A fuse disconnector's pole needs a tilting holder that carries a 14.3 x 51 mm link between an open place, where the link slides out forwards by hand, and a shut one 60° away. With the holder open, measured forward of / above its pivot: the link's axis is at height 12.1, from -31 to 20; fixed clips will grip its caps from both sides at 17.8 and -25.5, the upper jaws sweeping outside a radius of 19.2. Bores of 8.4 mm lie 8.65 to 13.25 either side of the middle, and the walls between them are 17.3 apart. Stop posts, 8.75 to 11.5 either side of the middle, hang at -17 to -15, down to height 16; two click ribs crest at radius 38.8, 23.9° above and 31.9° below straight back from the pivot. An indicator insert 12.4 wide enters from the front below the link, its two contact leaves, 4.2 wide, rise to the caps at about 16 and -26, its red window, 12.7 x 4.7, faces down at 12, and a 3 mm pin at 23.5/-4.8 ties two holders. The hand pulls with 50 N. Yearly need: 100,000.

I mould it in glass-filled, flame-retardant PA6, stiff enough for the handle and still able to flex as a thin finger. Link pocket and indicator bay open the same way, so one slide forms both; a second forms the window's seat.

The pocket is 14.6 across at its floor and drafts to 15.3 at its mouth. Its tube is 16.9 outside, to pass between walls 17.3 apart. It is cut away beside the caps for the jaws, but inside the 19.2 sweep it stays closed except for a small notch at the rim, and so screens the link from the upper clip.

Hollow trunnions, about 8.1 at the root and bored 5, avoid thick lumps of plastic. Two fins meet the stop posts. A finger 0.9 thick, 8 wide and 10 long carries a round nub that rides 0.5 over the click ribs, at 0.7 % strain. The handle reaches 38.6 from the pivot, for leverage, and its pin hole is 2.97 for a press fit.

The model, in build123d:

```python
"""Carrier."""

from functools import cache
from build123d import *

POLE = 26.5
SIDE = POLE / 2
WALL = 1.5
DRAFT = 0.6
PIVOT_D = 8.4
LINK_V = 12.1
BORE_R = 7.3
BORE_DRAFT = 0.5
TUBE_R = 8.45
MOUTH_U = 9.5
FLOOR_U, FLOOR_T, TUBE_END, SPINE_X, LEAF_GAP_U = -31, 1.3, -21.3, 4.5, (-29.8, -19.5)  # the pocket's far end
FIN_U, FIN_V, FIN_X = (-17, -15), (6.5, 16), 11.1  # fins that stop the open carrier
HOOD_X, HOOD_LOW, HOOD_TOP, NECK_X, LUG_U, LUG_W = 6.4, 17.2, 22, 6.3, 17.3, 4.4
JAW_SWEEP, RIM_NOTCH = 19.2, (8.8, 14.3)  # the upper jaws pass outside this radius, beyond the notch in the pocket's rim
HOOD = [(6, HOOD_LOW), (13.6, HOOD_LOW), (15.8, 20.2), (15.8, HOOD_TOP), (10, HOOD_TOP), (6, 20)]
HOOD_GABLE = [(-7, 16), (7, 16), (7, 18.9), (0, 23.8), (-7, 18.9)]  # (x, v)
BODY_X, BOX_X, HANDLE_X, CHEEK_X, TRUNNION_HOLE = 8.4, 7.6, 13.05, 10.5, 5
BOX_U, BOX_TOP, LEDGE, FACE, STEP_U = (-6.2, 27.7), 4.4, -1.4, -10.3, 7.7
BAY_X, BAY_V, SLOT_X, SLOT_U = 6.3, (-6.5, 3.2), 2.4, 13
NOTCH_U, CORNER_U, TIP_U, TIP_V, TOE = 21.4, 31.4, 38.6, (-7.7, -6), (16.2, -10.8)
LABEL_GROOVE = [(18.9, -10.5), (18.7, -9.3), (24.9, -8.4), (24.7, -9.7)]
STUD, STUD_V, STUD_L = (1.2, 2), -2.3, 2.1
EJECTOR_SEATS = [((25.2, 1.9), 3.4, BOX_X), ((34.3, -5.9), 3.2, HANDLE_X)]  # place, diameter, x
PIN = (23.5, -4.8)
PIN_D = 3
CATCH_U, CATCH, GROOVE_X = 21.2, 2, 6.75
WINDOW_U = 12
WINDOW = (13, 5)
WINDOW_SEAT = -9.4
LEG_X = (2, 3.7)
LEG_L = 5.05
FINGER_U = -34.3
FINGER_T = 0.9
FINGER_ROOT = 7
FINGER_X = 4
NUB_V = 17
NUB_R = 1
DECK_V = (0.4, 1.7)
DECK_X = 3.8
PASSAGE_V = -4.1
BAY_END, LEG_U, LEG_CATCH = BOX_U[0] + 1.4, WINDOW[1] / 2 - 0.15, WINDOW_SEAT + LEG_L - 0.05


def box(a0, a1, b0, b1):
    return [(a0, b0), (a1, b0), (a1, b1), (a0, b1)]


def profile(points, radius=0):
    """A face through the points, with its corners rounded."""
    with BuildSketch() as sketch:
        with BuildLine():
            if radius:
                FilletPolyline(*points, radius=radius, close=True)
            else:
                Polyline(*points, close=True)
        make_face()
    return sketch.sketch


def pulled(shape, start, end, taper=DRAFT, plane=Plane.YZ):
    """A face or list of points, extruded from start to end along the plane's normal; it narrows by the draft."""
    shape = profile(shape) if isinstance(shape, list) else shape
    with BuildPart() as part:
        for face in shape.faces():
            face = plane.offset(start) * face
            way = plane.z_dir * (end - start)
            prism = Solid.extrude(face, way)
            walls = [f for f in prism.faces() if abs(f.normal_at().dot(plane.z_dir)) < 0.5]
            add(prism.draft(walls, Plane(face.center(), z_dir=way), taper) if taper else prism)
    return part.part


def across(shape, half_width):
    """The same, to both sides of the parting at x = 0."""
    return [pulled(shape, 0, half_width), pulled(shape, 0, -half_width)]


def disc(at, diameter):
    return Pos(*at) * Face(Wire.make_circle(diameter / 2))


ALONG_U = Plane((0, 0, 0), x_dir=(-1, 0, 0), z_dir=(0, 1, 0))


def window_outline(grow):
    x, u = WINDOW[0] / 2 + grow, WINDOW[1] / 2 + grow
    return profile([(-x + 2.2, -u), (x - 2.2, -u), (x, -0.9), (x, 0.9), (x - 2.2, u), (-x + 2.2, u), (-x, 0.9), (-x, -0.9)], 1.2)


@cache
def carrier_cores():
    """The link's pocket and the indicator's bay, which open toward the handle."""
    end = BOX_U[1]
    with BuildPart() as part:
        add(pulled(disc((0, LINK_V), 2 * BORE_R), FLOOR_U, end, -BORE_DRAFT, ALONG_U))
        add(pulled(box(-BAY_X, BAY_X, *BAY_V), end, BAY_END, DRAFT, ALONG_U))
        for way in (1, -1):
            rib = box(*sorted((way * (LEG_X[0] - 0.1), way * LEG_X[1])), BAY_V[0] - 1, LEG_CATCH)
            add(pulled(rib, WINDOW_U + LEG_U + 1.5, BAY_END - 1, -DRAFT, ALONG_U), mode=Mode.SUBTRACT)
        add(pulled(box(-SLOT_X, SLOT_X, 2, BOX_TOP + 1), end, SLOT_U, DRAFT, ALONG_U))
        add(pulled(box(-GROOVE_X, GROOVE_X, -CATCH / 2 + 0.1, CATCH / 2 - 0.1), end, CATCH_U, DRAFT, ALONG_U))
        add(pulled(box(-DECK_X - 0.15, DECK_X + 0.15, PASSAGE_V, DECK_V[1] + 0.1), BAY_END, BOX_U[0] - 0.5, DRAFT, ALONG_U))
        add(pulled(box(-CHEEK_X, CHEEK_X, BAY_V[0], LINK_V + TUBE_R + 2), end, TIP_U + 1, -DRAFT, ALONG_U))
    return part.part


@cache
def carrier_windows():
    """The seat of the red window and the opening for the indicator's rear contact leaf, which open downward."""
    with BuildPart() as part:
        add(Pos(Y=WINDOW_U) * pulled(window_outline(0), FACE - 1, WINDOW_SEAT, 0, Plane.XY))
        add(Pos(Y=WINDOW_U) * pulled(Face.make_rect(2 * LEG_X[1] + 0.5, WINDOW[1]), WINDOW_SEAT, LEG_CATCH + 0.5, plane=Plane.XY))
        add(pulled(box(-SLOT_X, SLOT_X, *LEAF_GAP_U), 2, 6, DRAFT, Plane.XY))
    return part.part


start, end = BOX_U
back = FLOOR_U - FLOOR_T
with BuildPart() as part:
    with BuildPart():  # pocket; its wall stays closed between the link and the upper contact, and is open only where the jaws reach the caps
        add(pulled(disc((0, LINK_V), 2 * TUBE_R), back - 1, MOUTH_U + 1, 0, ALONG_U))
        tube = [(back, 0), (MOUTH_U, 0), (MOUTH_U, HOOD_TOP), (back + 2.8, HOOD_TOP), (back, HOOD_TOP - 2.8)]
        add(Part() + across(tube, 9), mode=Mode.INTERSECT)
        with BuildSketch(mode=Mode.PRIVATE) as swept:
            add(profile(box(0, 12, 8, 23)))
            Circle(JAW_SWEEP, mode=Mode.SUBTRACT)
        for way in (1, -1):
            add(pulled(box(back - 1, TUBE_END, 0, HOOD_LOW), way * 9, way * SPINE_X), mode=Mode.SUBTRACT)
            add(pulled(box(RIM_NOTCH[0], MOUTH_U + 1, RIM_NOTCH[1], HOOD_LOW), way * 9, way * SPINE_X, 0), mode=Mode.SUBTRACT)
            add(pulled(swept.sketch, way * 9, way * HOOD_X), mode=Mode.SUBTRACT)
    with BuildPart():  # hood and lug over the mouth
        add(across(HOOD, HOOD_X))
        add(pulled(HOOD_GABLE, 0, LUG_U, 0, ALONG_U), mode=Mode.INTERSECT)
    add(across(profile(box(LUG_U - 3, LUG_U, HOOD_TOP - 1.9, HOOD_TOP - 0.1), 0.5), LUG_W / 2))

    add(across([(start, FACE + 1.5), (STEP_U, FACE + 2.3), (STEP_U, FACE), (TOE[0] + 2, FACE), (NOTCH_U + 2, LEDGE), (start, LEDGE)], BODY_X))
    add(across(box(start, end, LEDGE - 1, BOX_TOP), BOX_X))
    add([pulled(box(*FIN_U, *FIN_V), way * SPINE_X, way * FIN_X) for way in (1, -1)])
    add(across(box(start, MOUTH_U, BOX_TOP - 1, LINK_V - 4), NECK_X))
    with BuildSketch(mode=Mode.PRIVATE) as handle:  # with a dovetail groove for a label
        with BuildLine():
            Polyline(TOE, *LABEL_GROOVE)
            FilletPolyline(LABEL_GROOVE[-1], (TIP_U, TIP_V[0]), (TIP_U, TIP_V[1]), (CORNER_U, LEDGE), (NOTCH_U + 0.1, LEDGE), radius=0.7)
            SagittaArc((NOTCH_U + 0.1, LEDGE), TOE, 0.35)
        make_face()
    add(across(handle.sketch, HANDLE_X))
    add(across(disc((0, 0), PIVOT_D - 0.15), SIDE - 0.1))

    with BuildSketch(mode=Mode.PRIVATE) as finger:  # with a radius at its root
        with BuildLine():
            FilletPolyline((back + 0.5, FINGER_ROOT), (FINGER_U + FINGER_T, FINGER_ROOT), (FINGER_U + FINGER_T, NUB_V), radius=0.5)
            Polyline((FINGER_U + FINGER_T, NUB_V), (FINGER_U, NUB_V), (FINGER_U, FINGER_ROOT - 0.6), (FINGER_U + 1, FINGER_ROOT - WALL),
                     (back + 0.5, FINGER_ROOT - WALL), (back + 0.5, FINGER_ROOT))
        make_face()
    add(across(finger.sketch, FINGER_X))
    add(across(disc((FINGER_U, NUB_V), 2 * NUB_R), FINGER_X))

    add(carrier_cores(), mode=Mode.SUBTRACT)
    add(carrier_windows(), mode=Mode.SUBTRACT)
    add(pulled(disc(PIN, PIN_D - 0.03), -SIDE, SIDE, 0), mode=Mode.SUBTRACT)
    for way in (1, -1):
        add(pulled(disc(PIN, PIN_D + 0.4), way * HANDLE_X, way * (HANDLE_X - 0.3), 45), mode=Mode.SUBTRACT)
        add(pulled(disc((0, 0), TRUNNION_HOLE), way * SIDE, way * BOX_X, 2), mode=Mode.SUBTRACT)
        add(pulled(Pos(CATCH_U) * Face.make_rect(CATCH, CATCH), way * BOX_X, way * (BAY_X - 0.2), 0), mode=Mode.SUBTRACT)
        stud = pulled(Pos(way * (BOX_X - STUD[0] / 2), STUD_V) * Face.make_rect(*STUD), end, end + STUD_L, 2, ALONG_U)
        add(stud.fillet(0.45, stud.faces().sort_by(Axis.Y)[-1].edges()))
    for at, d, x in EJECTOR_SEATS:
        add(pulled(disc(at, d), x, x - 0.15, 0), mode=Mode.SUBTRACT)

result = part.part
```
